Two motors and their gears sit in a split housing that is also a toy car's axle. Design the upper half; 200,000 a year.

Origin on the axle's middle; x away from the chassis, split at z 0.
- Motors: cans 20.1 across, 15.1 over upright flats, 25 long, across the car at x ±10.15, z −1.5; the one at −10.15 drives the left side. Toward its wheel each has a nose 6.15 across, 1.7 long, and a pinion 5.3 across, out to 18 from the middle, with a hub 4 across out to 21.9; behind, an end bell 10 across, 2.3 long, and a 2 mm shaft stub 3.6 out from the can.
- Each side: a 3 mm shaft on the axle, thinned to 2 mm from y 13 to 23.8; a gear 17.1 across at y 15.3 to 17.3; then gears 12.6 across on the axle and at x 8.25 (left) or −8.25 (right), out to y 31.7. Those beside the axle turn on a fixed 2 mm pin, y 18.65 to 33.65.
- Lower half: 2 mm screw pilots at (21.2, 0), (0, 0), (−22.3, ±7.6), (−9.2, 33.7) and (9.2, −33.7). The one at (0, 0) is in a post that rises to z 5.8. The last two stand in spigots 4.2 across, 1 high. Four 0.9 mm motor leads leave through a notch 0.8 deep in its right edge at x −20.9, and this half grips them.
- Wishbone spigot: 7.4 across, from x −26 inward 7.8, grooved to 5.8 between 4 and 5.4.
- Shock balls, 4.4 across, at (−1, ±23, 7.7); their caps seat at z 8.3, screwed at y ±33.9.
- Wishbone twist: 1,476 N mm.

With the split through the output shafts' centres, each of their bearings is half a saddle in this piece and half in the lower one, and everything can be laid in from above. I mould it in ABS with 1.3 mm walls. The nose's hollow follows its bulge, 1.3 mm inside it; a hollow with a flat end would leave up to 3 mm of ABS there, which would sink.

The bay's shoulders follow the round cans, and stepped drums follow the gears, so the housing stays small. The bay's top is at 10.1 mm, with a shallow tread pattern above; the rings round the largest gears reach 10.4 mm. The shafts run in 3.12 mm saddles, and in 2.12 mm ones at their thin inner ends. The wishbone turns in a 7.5 mm journal, set in a solid block between the two tail screws, which hold the halves together against the twist. A rib in the journal enters the groove and keeps the pod on.

The two spigots set the halves to each other. One seat is round; the other is drawn out by 0.5 mm toward it, so a small error in their spacing doesn't jam the joint. Beams over the drums carry 4.6 mm sockets for the shock balls and the pilots for their caps.

CAD program (CadQuery, mm):

```python
"""Pod upper."""

import math
import cadquery as cq

DRAFT = 1
WALL = 1.5
PILOT, CLEAR, RECESS, BOSS, CUP = 1.6, 2.3, 4.2, 4.2, 6.2  # for 2 mm tapping screws
PIN_D = 2
PIN_FLOAT = 0.3
POD_WALL, POD_TOP, POD_LEDGE, POD_HALF = 1.3, 10.1, 5.2, 14.5
POD_NOSE, POD_TAIL, BAY_X, BAY_Y = 23, -26, 18.1, 12.9
BULGE_R, BULGE_X = 45, 24.7
POD_SCREWS = [(21.2, 0, 1.5), (0, 0, 7.3), (-22.3, 7.6, 1.5), (-22.3, -7.6, 1.5)]  # x, y, seat of the head
RING_R, RING_Y, DRUM_R, DRUM_Y = 10.4, 19.1, 8.1, 37
EAR_AT = (-9.2, 33.7)
EAR_TOP = 4.6
EAR_SPIGOT = 1
BEAM_HALF = 4.2
BEAM_TOP = 8.3
CAP_SCREW_Y = 33.9
MOTOR_X = 10.15
MOTOR_Z = -1.5
MOTOR_D = 20.1
MOTOR_L = 25
MOTOR_NOSE = (6.15, 1.7)
MOTOR_BELL = (10, 2.3)
MOTOR_OUT = 9.4
MODULE = 0.5
PINION_TEETH = 9
GEAR_TEETH = 24
LAY_X = MODULE * (PINION_TEETH + GEAR_TEETH) / 2
PINION_Y, FIRST_Y, SECOND_Y, OUTPUT_Y = (14.7, 18), (15.3, 17.3), (20.9, 22.9), (26.6, 31.4)
PINION_HUB, PINION_END = 4, MOTOR_L / 2 + MOTOR_OUT  # pressed on until it is flush with the motor's shaft
GEAR_PIN_Y = 18.65
GEAR_PIN_L = 15
GEAR_BORE = 2.12
SHAFT_D = 3
SADDLE_PLAY = 0.12
END_PLAY = 0.25
SHAFT_COLLAR_Y = (30.8, 31.7)
THRUST_Y = SHAFT_COLLAR_Y[1] + END_PLAY
SPIGOT_D = 7.4
SPIGOT_PLAY = 0.1
JOURNAL_L, GROOVE_D, GROOVE_S = 7.8, 5.8, (4, 5.4)  # a rib in the journal holds the spigot by its groove
FOOT_AT, FOOT_BALL, BALL_PLAY = (-1, 23, 7.7), 4.4, 0.2


def area(points):
    return sum(a[0] * b[1] - b[0] * a[1] for a, b in zip(points, points[1:] + points[:1])) / 2


def rect(x0, x1, y0, y1):
    return [(x0, y0), (x1, y0), (x1, y1), (x0, y1)]


def inset(points, by):
    """The outline, moved inward."""
    turn = math.copysign(1, area(points))
    moved = []
    for a, b, c in zip(points[-1:] + points, points, points[1:] + points[:1]):
        u = cq.Vector(b[0] - a[0], b[1] - a[1], 0).normalized()
        v = cq.Vector(c[0] - b[0], c[1] - b[1], 0).normalized()
        k = turn * by / (1 + u.dot(v))
        moved.append((b[0] - (u.y + v.y) * k, b[1] + (u.x + v.x) * k))
    return moved


def block(points, z0, z1, draft=DRAFT):
    """A pad or pocket with its outline at z0, narrowing toward z1."""
    lean = abs(z1 - z0) * math.tan(math.radians(draft))
    low = [cq.Vector(x, y, z0) for x, y in points]
    high = [cq.Vector(x, y, z1) for x, y in inset(points, lean)]
    sides = [[low[k - 1], low[k], high[k], high[k - 1]] for k in range(len(points))]
    faces = [cq.Face.makeFromWires(cq.Wire.makePolygon(p, close=True)) for p in [low, high, *sides]]
    return cq.Workplane(obj=cq.Solid.makeSolid(cq.Shell.makeShell(faces)))


def box(x0, x1, y0, y1, z0, z1):
    return cq.Workplane("XY", origin=(x0, y0, z0)).box(x1 - x0, y1 - y0, z1 - z0, centered=False)


def rod(x, d, y0, y1, z=0):
    """A round bar across the pod."""
    return cq.Workplane("XZ", origin=(x, y0, z)).circle(d / 2).extrude(y0 - y1)


def cone(x, y, z0, z1, d, end_d):
    way = cq.Vector(0, 0, math.copysign(1, z1 - z0))
    return cq.Workplane(obj=cq.Solid.makeCone(d / 2, end_d / 2, abs(z1 - z0), cq.Vector(x, y, z0), way))


def post(x, y, z0, z1, d):
    """A boss or cored hole of diameter d at z0, narrowing toward z1."""
    return cone(x, y, z0, z1, d, d - 2 * abs(z1 - z0) * math.tan(math.radians(DRAFT)))


def hole(x, y, z0, z1, d):
    return cq.Workplane("XY", origin=(x, y, z0)).circle(d / 2).extrude(z1 - z0)


def pilot(x, y, mouth, end):
    """A cored hole for a tapping screw."""
    return cone(x, y, mouth, end, PILOT + 0.08, PILOT + 0.08 - abs(end - mouth) / 45)


def centred(x, y, length, width):
    return rect(x - length / 2, x + length / 2, y - width / 2, y + width / 2)


def ball(at, d):
    return cq.Workplane(cq.Plane(at, None, (0.3, 0.5, 0.8))).sphere(d / 2)


def corners(x, y):
    return [(i * x, j * y) for i in (1, -1) for j in (1, -1)]


def joined(body, parts):
    for part in parts:
        body = body.union(part)
    return body


def cleared(body, rooms):
    for room in rooms:
        body = body.cut(room)
    return body


def drafted(solid, y0, y1):
    """What lies between y0 and y1, with both end faces leaning in from the pod's split."""
    lean = 20 * math.tan(math.radians(0.7))
    ends = [(y0, 0), (y1, 0), (y1 - lean, 20), (y0 + lean, 20)]
    return solid.intersect(cq.Workplane("YZ", origin=(-40, 0, 0)).polyline(ends).close().extrude(80))


def barrel(x, r, y0, y1, z=0):
    """A round housing or room across the pod."""
    return drafted(rod(x, 2 * r, y0 - 1, y1 + 1, z), y0, y1)


def two_sides(solids):
    """The pod's left side, and the same turned half round for its right."""
    return [*solids, *(solid.rotate((0, 0, 0), (0, 0, 1), 180) for solid in solids)]


def bay_profile(grow, half_y):
    """The motor bay from the side: its shoulders follow the cans."""
    x, r = BAY_X + grow, MOTOR_D / 2 + 0.25 + grow
    top, rise = MOTOR_Z + r, MOTOR_Z + math.sqrt(r**2 - (x - 0.1 - MOTOR_X) ** 2)
    half = math.asin((x - 0.1 - MOTOR_X) / r) / 2
    mid_x, mid_z = MOTOR_X + r * math.sin(half), MOTOR_Z + r * math.cos(half)
    bay = (
        cq.Workplane("XZ")
        .moveTo(-x, 0)
        .lineTo(x, 0)
        .lineTo(x - 0.1, rise)
        .threePointArc((mid_x, mid_z), (MOTOR_X, top))
        .lineTo(-MOTOR_X, top)
        .threePointArc((-mid_x, mid_z), (0.1 - x, rise))
        .close()
        .extrude(half_y + 1, both=True)
    )
    return drafted(bay, -half_y, half_y)


POD_NOSE_PLAN, POD_TAIL_PLAN = (rect(math.copysign(15, x), x, 0.3 - POD_HALF, POD_HALF - 0.3) for x in (POD_NOSE, POD_TAIL))
ROOM_R = DRUM_R - POD_WALL


def pod_bulge(grow=0):
    return ball((BULGE_X - BULGE_R, 0, 0), 2 * (BULGE_R + grow)).intersect(
        box(POD_NOSE - 1 + grow, BULGE_X + 1, -13.6 - grow, 13.6 + grow, 0, POD_LEDGE + grow)
    )


# The hollows of the pod
end_rooms = [block(inset(plan, POD_WALL), 0, POD_LEDGE - POD_WALL) for plan in (POD_NOSE_PLAN, POD_TAIL_PLAN)]
gear_rooms = two_sides([
    barrel(0, RING_R - POD_WALL, POD_HALF + 0.1, FIRST_Y[1] + 0.45),
    barrel(-MOTOR_X, 3.3, POD_HALF + 0.15, PINION_Y[1] + 0.8, MOTOR_Z),
    barrel(-MOTOR_X, PINION_HUB / 2 + 0.5, PINION_Y[1], PINION_END + 0.7, MOTOR_Z),
    barrel(0, ROOM_R, SECOND_Y[0] - 0.35, THRUST_Y),
    barrel(LAY_X, ROOM_R - 0.1, SECOND_Y[0] - 0.4, SECOND_Y[1] + 0.6),
    barrel(LAY_X, 3.5, SECOND_Y[1], THRUST_Y - 0.05),
    barrel(0, ROOM_R - 0.6, THRUST_Y + POD_WALL, DRUM_Y - WALL),
])


def pod_saddles():
    """Seats of the motors, shafts, gear pins and the wishbone's spigot."""
    seats = [
        rod(-MOTOR_X, MOTOR_NOSE[0] + 0.1, BAY_Y - 1, POD_HALF + 0.4, MOTOR_Z),
        rod(MOTOR_X, MOTOR_BELL[0] + 0.1, BAY_Y - 1, POD_HALF + 0.5, MOTOR_Z),
        rod(MOTOR_X, 3.4, POD_HALF, POD_HALF + 2.3, MOTOR_Z),
        rod(0, GEAR_BORE, BAY_Y - 1, POD_HALF + 1),
        rod(0, 6.8, FIRST_Y[1], SECOND_Y[0]),
        rod(LAY_X, PIN_D + 0.08, GEAR_PIN_Y - PIN_FLOAT / 2, GEAR_PIN_Y + GEAR_PIN_L + PIN_FLOAT / 2),
        rod(0, SHAFT_D + SADDLE_PLAY, OUTPUT_Y[1], DRUM_Y + 1),
    ]
    r, rib = (SPIGOT_D + SPIGOT_PLAY) / 2, GROOVE_D / 2 + 0.3
    a, b = GROOVE_S[0] + 0.12, GROOVE_S[1] - 0.12
    journal = (
        cq.Workplane("XY", origin=(POD_TAIL, 0, 0))
        .polyline([(-1.6, 0), (-1, r), (a, r), (a, rib), (b, rib), (b, r), (JOURNAL_L + 1, r), (JOURNAL_L + 1, 0)])
        .close()
        .revolve(360, (0, 0, 0), (1, 0, 0))
    )
    return [*two_sides(seats), journal]


def pod_shell():
    """The upper half of a pod as a hollow body."""
    pin_end = GEAR_PIN_Y + GEAR_PIN_L
    pod = bay_profile(POD_WALL, POD_HALF)
    pod = joined(pod, [block(plan, 0, POD_LEDGE) for plan in (POD_NOSE_PLAN, POD_TAIL_PLAN)])
    pod = pod.union(pod_bulge())
    # Drums round the axles
    pod = joined(pod, two_sides([
        barrel(0, RING_R, POD_HALF - 0.6, RING_Y),
        barrel(0, DRUM_R, RING_Y - 1, DRUM_Y),
        barrel(-MOTOR_X, 4.6, POD_HALF - 0.7, 23.9, MOTOR_Z),
        barrel(LAY_X, DRUM_R - 0.1, RING_Y - 0.3, SECOND_Y[1] + 1.9),
        barrel(LAY_X, 4.8, SECOND_Y[1] + 1, pin_end + 1.3),
    ]))
    # Caps over each motor's end bell and the stub of its shaft
    pod = joined(pod, two_sides([
        barrel(MOTOR_X, MOTOR_BELL[0] / 2 + POD_WALL, POD_HALF - 0.8, POD_HALF + 1.8, MOTOR_Z),
        barrel(MOTOR_X, 3.2, POD_HALF + 1, POD_HALF + 3.6, MOTOR_Z),
    ]))
    pod = cleared(pod, [bay_profile(0, BAY_Y), *end_rooms, *gear_rooms])
    # The spigot's journal fills the tail between its screws
    plan = rect(POD_TAIL + 0.9, -BAY_X, -POD_SCREWS[2][1], POD_SCREWS[2][1])
    pod = pod.union(block(inset(plan, 0.06), POD_LEDGE - 1, 0, draft=0.6))
    return cleared(pod, pod_saddles())


POD_EARS = [(side * EAR_AT[0], side * EAR_AT[1]) for side in (1, -1)]


def pod_ears(z, d):
    """The ears of one half, each tied to its drum."""
    x, y = EAR_AT
    ear = post(x, y, 0, z, d).union(block(rect(x, -4, y - 1.7, y + 1.7), 0, z * 0.9))
    return [cleared(e, gear_rooms) for e in two_sides([ear])]


def nose_ribs(z):
    return [
        pod_bulge(0.25).intersect(block(rect(POD_NOSE + 0.5, BULGE_X + 1, y - 0.6, y + 0.6), 0, z, draft=2))
        for y in (-4.6, 0, 4.6)
    ]


fx, fy, fz = FOOT_AT
upper = pod_shell()
# The nose's hollow follows the bulge, so the wall doesn't sink
upper = upper.cut(pod_bulge(-POD_WALL))
for x, y, seat in POD_SCREWS:
    roof = POD_TOP if seat > POD_LEDGE else POD_LEDGE
    upper = (
        upper.union(post(x, y, roof - 0.5, seat - WALL, CUP))
        .cut(post(x, y, roof + 1, seat, RECESS + 0.1))
        .cut(hole(x, y, seat, seat - WALL, CLEAR))
    )
upper = joined(upper, [*pod_ears(EAR_TOP, CUP + 0.4), *nose_ribs(POD_LEDGE - 0.8)])
for x, y in POD_EARS:
    upper = upper.cut(post(x, y, BEAM_TOP, EAR_SPIGOT + WALL, RECESS + 0.1)).cut(hole(x, y, 0, EAR_TOP, CLEAR + 0.2))
# One spigot's seat is round, the other drawn out toward it
upper = upper.cut(hole(*POD_EARS[0], 0, EAR_SPIGOT + 0.1, BOSS + 0.06))
upper = upper.cut(
    cq.Workplane("XY", origin=(*POD_EARS[1], 0))
    .slot2D(0.5 + BOSS + 0.06, BOSS + 0.06, math.degrees(math.atan2(*EAR_AT[::-1])))
    .extrude(EAR_SPIGOT + 0.1)
)
# Beams with the sockets of the shocks' feet; a socket's dome stays clear of the gears
for side in (1, -1):
    y, screw_y = side * fy, side * CAP_SCREW_Y
    beam = block(rect(fx - BEAM_HALF, fx + BEAM_HALF, side * (RING_Y - 0.5), side * (DRUM_Y - 0.3)), 4, BEAM_TOP)
    beam = cleared(beam, [rod(0, 2 * ROOM_R + 1, -40, 40), *gear_rooms])
    dome = ball((fx, y, fz), FOOT_BALL + BALL_PLAY + 2).intersect(box(fx - 4, fx + 4, y - 4, y + 4, 4, fz - 0.1))
    upper = (
        upper.union(beam)
        .union(dome)
        .union(post(fx, screw_y, ROOM_R + 0.6, 2.2, 3.8))
        .cut(ball((fx, y, fz), FOOT_BALL + BALL_PLAY))
        .cut(pilot(fx, screw_y, BEAM_TOP, 3))
        .cut(hole(fx, y, fz, BEAM_TOP + 1, FOOT_BALL + BALL_PLAY + 0.04))
    )
# Gussets from the bay's sides to the rings
for x, y in corners(6.4, POD_HALF + 1.2):
    upper = upper.union(cleared(block(centred(x, y, 1.1, 3.2), 6, POD_TOP - 0.4), gear_rooms))
# Tread plate: four diamond frames, a row of studs, and a seam across
for x, y in corners(6.4, 6.4):
    diamond = [(x - 3.5, y), (x, y - 5), (x + 3.5, y), (x, y + 5)]
    upper = upper.union(block(diamond, POD_TOP - 0.1, POD_TOP + 0.35, draft=20))
    upper = upper.cut(block(inset(diamond, 0.7), POD_TOP + 0.4, POD_TOP + 0.05, draft=20))
for y in (-10.4, -7.4, -4.4, 4.4, 7.4, 10.4):
    stud = [(-1.3, y), (0, y - 1.3), (1.3, y), (0, y + 1.3)]
    upper = upper.union(block(stud, POD_TOP - 0.1, POD_TOP + 0.35, draft=20))
upper = upper.cut(block(rect(2.3, 2.8, -POD_HALF, POD_HALF), POD_TOP + 0.05, POD_TOP - 0.2, draft=20))
# Ribs on the ledges of nose and tail
for x, places in ((POD_SCREWS[0][0], (4.5, 7, 9.5)), (POD_TAIL + 1.7, (1.25, 3.75, 11.5))):
    for y in places:
        for j in (1, -1):
            upper = upper.union(block(centred(x, j * y, 2.4, 1), POD_LEDGE - 0.1, POD_LEDGE + 0.3, draft=20))

result = upper
```
